- Two of these plates, 51.8 mm apart, form the head of a hoist's mast and carry the boom's pivot.
- Datum: boom pivot axis; x forward, z up.
- Boom axle, 15.875 mm, at 0, 0.
- Lower axle, 15.875 mm, through the mast: x = -15.0, z = -241.7.
- Head pin, 9.95 mm, through the mast: x = -40.0, z = -162.5.
- Handle collars, 38.1 mm diameter, bear on the outer face round both axles.
- A 3 mm curved strap joins the plates at the rear. Its outer face has a radius of 225.5 mm about x = 160, z = -133.
- Load: the boom pulls its axle upward with up to 7 kN at rated load, shared by two plates; 1.5 times that at proof.
- Indoor use; 2,400 needed a year.

Each plate takes 3.5 kN at the boom axle and passes it to the two lower pins, all in its own plane. I use 4.76 mm S355. The axle bears with 3,500 / (15.875 x 4.76) = 46 MPa, or 69 MPa at proof.

Lobes of 26 and 26.5 mm radius surround the axle holes. They leave about 18 mm of steel and give the 38 mm collars a full seat. The rear edge is an arc of 230 mm radius about the strap's own centre, so it stands 4.5 mm proud of the strap and leaves a ledge for an outside fillet weld. The front edge bulges gently between the lobes, which keeps the plate broad where the head pin sits. There is also an 8 mm hole near the rear edge.

The plate is laser-cut, its pin holes are finished in a jig, and it is powder coated after welding, with the pin holes plugged: a coat of 0.07 mm a side would take 0.14 mm off their diameter, and the axles have only 0.125 mm of play.

The model, in CadQuery:

```python
"""Head plate. About the boom's pivot, lying flat: x is forward, and y is the brief's z, up."""

from math import asin, atan2, cos, degrees, dist, radians, sin
import cadquery as cq

SHEET = 4.76
PIN_HOLE = 16
LEAN = 17.5
LOW_AXLE, HEAD_HOLE, BOOM_PIVOT = (0, 702), (0, 785), (87, 928)
HEAD_R = 26
HEAD_BACK_R = 230
HEAD_BACK = (160, -133)
HEAD_EYELET = (-42, -68, 8)


def polar(angle, along, across=0):
    a = radians(angle)
    return along * cos(a) - across * sin(a), along * sin(a) + across * cos(a)


def from_pivot(place):
    """A place on the leaning mast, measured from the boom's pivot."""
    return polar(LEAN, place[0] - BOOM_PIVOT[0], place[1] - BOOM_PIVOT[1])


def touch(circle, way):
    x, y, r = circle
    dx, dy = polar(way, 0, -r)
    return x + dx, y + dy


def outline(*corners):
    """A closed wire that runs anticlockwise round circles (x, y, r)."""
    pairs = list(zip(corners, corners[1:] + corners[:1]))
    ways = [degrees(atan2(b[1] - a[1], b[0] - a[0]) - asin((b[2] - a[2]) / dist(a[:2], b[:2]))) for a, b in pairs]
    wire = cq.Workplane("XY").moveTo(*touch(corners[0], ways[-1]))
    for (a, b), before, way in zip(pairs, ways[-1:] + ways, ways):
        turn = (way - before) % 360
        wire = wire.threePointArc(touch(a, before + turn / 2), touch(a, way)).lineTo(*touch(b, way))
    return wire.close()


foot, pin = from_pivot(LOW_AXLE), from_pivot(HEAD_HOLE)
profile = outline((0, 0, HEAD_R), (*HEAD_BACK, HEAD_BACK_R), (*foot, HEAD_R + 0.5), (HEAD_R - 150, -170, 150))

for x, y, d in [(0, 0, PIN_HOLE), (*foot, PIN_HOLE), (*pin, 10.2), HEAD_EYELET]:
    profile = profile.moveTo(x, y).circle(d / 2)

result = profile.extrude(SHEET)
```
